We need a housing for the mains and control sockets of an under-bed TV lift. It stands on a flat steel shelf, which closes it from below. Take the origin on the shelf, with x toward the sockets.

The shelf has M4 threads at x = −9 and 21, y = ±76. Room: x from −32 to 43, y ±88, 90 mm high.

On the +x face, at (y, z): a snap-in mains inlet, cut-out 27.5 x 31.5, at (−26, 26); an M6 jack at (8, 18); two snap-in sockets, cut-outs 15 x 17, at (26, 18) and (47, 18). Their catches suit 1.5 mm sheet. The inlet is 24 mm deep, and a 6.5 mm flex must turn behind it. All cables leave toward +y through a grommet for a 20 mm hole. Mains is inside, so the housing needs an M4 earth point. Dry room, plugs pulled by hand. 150 a year.

The socket catches settle the sheet: 1.5 mm, in DC01 steel, which folds well and can be earthed. At 150 a year I laser cut one blank and fold it, with no tool to pay for.

The top carries four walls, and the shelf is the floor. The two end walls turn out into 18 mm feet with the four screw holes, so the screws stay outside and can be reached with the sockets in place. The folds leave narrow slits at the corners, which need no welding.

The body is 62 mm wide, 130 long and 52 high. Behind the 24 mm inlet that leaves about 36 mm to the far wall for the flex to turn. The grommet hole is in the +y end at x = −2, z = 22. The earth stud's hole is in the opposite end, away from the cables. All socket cut-outs are in one wall, cut in the flat.

The part in build123d (millimetres):

```python
"""Connector box."""

import math
from build123d import *

SIDES = (1, -1)
CLEAR = {3: 3.4, 4: 4.5, 5: 5.5, 6: 6.6, 8: 9}  # clearance holes
BOX_T = 1.5
BOX_WIDE = 62
BOX_LONG = 130
BOX_HIGH = 52
BOX_FOOT = 18
BOX_SCREWS = [(x, s * (BOX_LONG / 2 + 11)) for s in SIDES for x in (-9, 21)]
BOX_GROMMET = (-2, 22)
INLET_AT, INLET_CUT = (-26, 26), (27.5, 31.5)  # IEC 60320 C14, snap-in, with fuse drawer
JACK_AT = (8, 18)  # 3.5 mm infrared jack
SOCKETS_AT, SOCKET_CUT = ((26, 18), (47, 18)), (15, 17)  # RJ25 for RS232 and RJ45 for the stop loop, snap-in
BOX_EARTH = (-14, 34)
GROMMET_HOLE = 20


def outline(*corners):
    """A face through corners (u, v), or (u, v, radius) where they are rounded."""
    if sum(a[0] * b[1] - b[0] * a[1] for a, b in zip(corners, corners[1:] + corners[:1])) < 0:
        corners = corners[::-1]
    points, turns, edges = [Vector(*c[:2]) for c in corners], [], []
    for k, (p, corner) in enumerate(zip(points, corners)):
        back, on = (points[k - 1] - p).normalized(), (points[(k + 1) % len(points)] - p).normalized()
        r, half = (corner[2] if len(corner) > 2 else 0), math.radians(back.get_angle(on)) / 2
        turns.append([p + back * (r / math.tan(half)), p + (back + on).normalized() * (r / math.sin(half) - r), p + on * (r / math.tan(half))] if r else [p])
    for turn, following in zip(turns, turns[1:] + turns[:1]):
        if len(turn) == 3:
            edges.append(Edge.make_three_point_arc(*turn))
        if (following[0] - turn[-1]).length > 1e-6:
            edges.append(Edge.make_line(turn[-1], following[0]))
    return Face(Wire(edges))


def folded(path, t, r=None):
    """The section of folded sheet, t thick to the left of path, with an inside radius of r (t if left out)."""
    r, points = r or t, [Vector(*p) for p in path]
    ways = [(b - a).normalized() for a, b in zip(points, points[1:])]
    near, far = [], []
    for p, a, b in zip(points, ways[:1] + ways, ways + ways[-1:]):
        q, turn = p + Vector(-a.Y - b.Y, a.X + b.X) * (t / (1 + a.dot(b))), a.cross(b).Z
        radii = (0, 0) if abs(turn) < 1e-9 else (r + t, r) if turn > 0 else (r, r + t)
        near.append((p.X, p.Y, radii[0]))
        far.append((q.X, q.Y, radii[1]))
    return outline(*near, *far[::-1])


def channel(half, back, edge, t, r=None):
    """A U section with its back at v = back and its edges at v = edge."""
    path = [(-half, edge), (-half, back), (half, back), (half, edge)]
    return folded(path if edge > back else path[::-1], t, r)


def across(y):
    """A sketch plane with x and z, at y; it extrudes toward -y."""
    return Plane.XZ.offset(-y)


x, y, bend = BOX_WIDE / 2, BOX_LONG / 2, 2 * BOX_T
with BuildPart() as box:
    side = [(y + BOX_FOOT, BOX_T), (y, BOX_T), (y, BOX_HIGH)]
    extrude(Plane.YZ * folded(side + [(-u, v) for u, v in side[::-1]], BOX_T), amount=x - bend - 0.5, both=True)
    extrude(Plane.XZ * channel(x, BOX_HIGH, 0.5, BOX_T), amount=y - bend - 0.5, both=True)
    with BuildSketch(Plane.YZ):
        with Locations(INLET_AT):
            Rectangle(*INLET_CUT)
        with Locations(JACK_AT):
            Circle(CLEAR[6] / 2)
        with Locations(*SOCKETS_AT):
            Rectangle(*SOCKET_CUT)
    extrude(amount=x, mode=Mode.SUBTRACT)
    with Locations(across(y)):
        with Locations(BOX_GROMMET):
            Hole(GROMMET_HOLE / 2, bend)
    with Locations(across(-y)):
        with Locations(BOX_EARTH):
            Hole(4 / 2, bend)
    with Locations(BOX_SCREWS):
        Hole(CLEAR[4] / 2, bend)

result = box.part
```
